- Joins a clear measuring vessel to its lid. Staff unscrew it by hand, often wet, to wash the vessel.
- Heights from the underside of the vessel's flange, which is 47.5 mm across and 3 mm thick.
- Below the flange the vessel is a cone, 40.8 mm at its widest. The part slides on over it from below.
- On the flange lies a gasket, 0.8 mm thick when squeezed.
- Lid: male thread M50 × 1.5 from 3.8 to 10 mm, with a 0.8 mm chamfer at its lower edge.
- A polished hoop of 55 mm diameter sits on the lid from 10 mm up; the part must not touch it, and should match it by eye.
- Load: the gasket's squeeze and the vessel's weight.
- Spirits and washing-up water. 120 pieces a year.

This is a union nut: a lip under the flange, a thread on the lid. The lip is 2 mm thick with a 41.2 mm bore. It passes the cone with 0.2 mm a side and still bears on a 3 mm wide ring of flange.

Above the lip, a relief of 50.4 mm diameter and 3 mm height lets the threading tool run out where the flange sits. The M50 × 1.5 thread fills the remaining 6.6 mm and grips about 5 mm of the lid, over three turns. The flange slips through it when the collar comes off.

The whole part is 11.6 mm high, so it ends 0.4 mm below the hoop and can always be tightened onto the gasket. It is 55 mm across to line up with the hoop, which leaves 2.3 mm of wall outside the relief.

Two knurled bands, each with 108 shallow teeth that are 1.8 mm high beside the rim's 1 mm chamfer, give wet fingers a grip. Aluminium tube wastes little metal in turning; polish and chrome finish it.

CAD program (CadQuery, mm):

```python
"""Collar. Heights here are from the lip's underside, 2 mm below the underside of the vessel's flange."""

import cadquery as cq

CHAMBER_D = (28, 40.8)
FLANGE_T = 3
CAP_D = 55
COLLAR_H = 11.6
COLLAR_LIP = 2
CAP_THREAD = 50
COLLAR_BORE, COLLAR_RELIEF, COLLAR_CHAMFER = CHAMBER_D[1] + 0.4, CAP_THREAD + 0.4, 1
KNURL_W, KNURL_TEETH, KNURL_DEPTH = 2.5, 108, 0.3

collar = (
    cq.Workplane("XY")
    .circle(CAP_D / 2)
    .extrude(COLLAR_H)
    .edges("%CIRCLE")
    .chamfer(COLLAR_CHAMFER)
)

# knurled rims: the collar unscrews by hand, to wash the measure
groove = cq.Workplane("XY").polyline([(0, 0), (0.5, -0.6), (0.5, 0.6)]).close().extrude(KNURL_W).val()
knurl = (
    cq.Workplane("XY")
    .polarArray(CAP_D / 2 - KNURL_DEPTH, 180 / KNURL_TEETH, 360, KNURL_TEETH)
    .eachpoint(lambda loc: groove.moved(loc))
)
collar = collar.cut(knurl).cut(knurl.translate((0, 0, COLLAR_H - KNURL_W)))

bore = cq.Workplane("XY").circle(COLLAR_BORE / 2).extrude(COLLAR_H)
thread = cq.Workplane("XY", origin=(0, 0, COLLAR_LIP)).circle(CAP_THREAD / 2).extrude(COLLAR_H)
relief = cq.Workplane("XY", origin=(0, 0, COLLAR_LIP)).circle(COLLAR_RELIEF / 2).extrude(FLANGE_T)  # thread relief

result = collar.cut(bore).cut(thread).cut(relief)
```
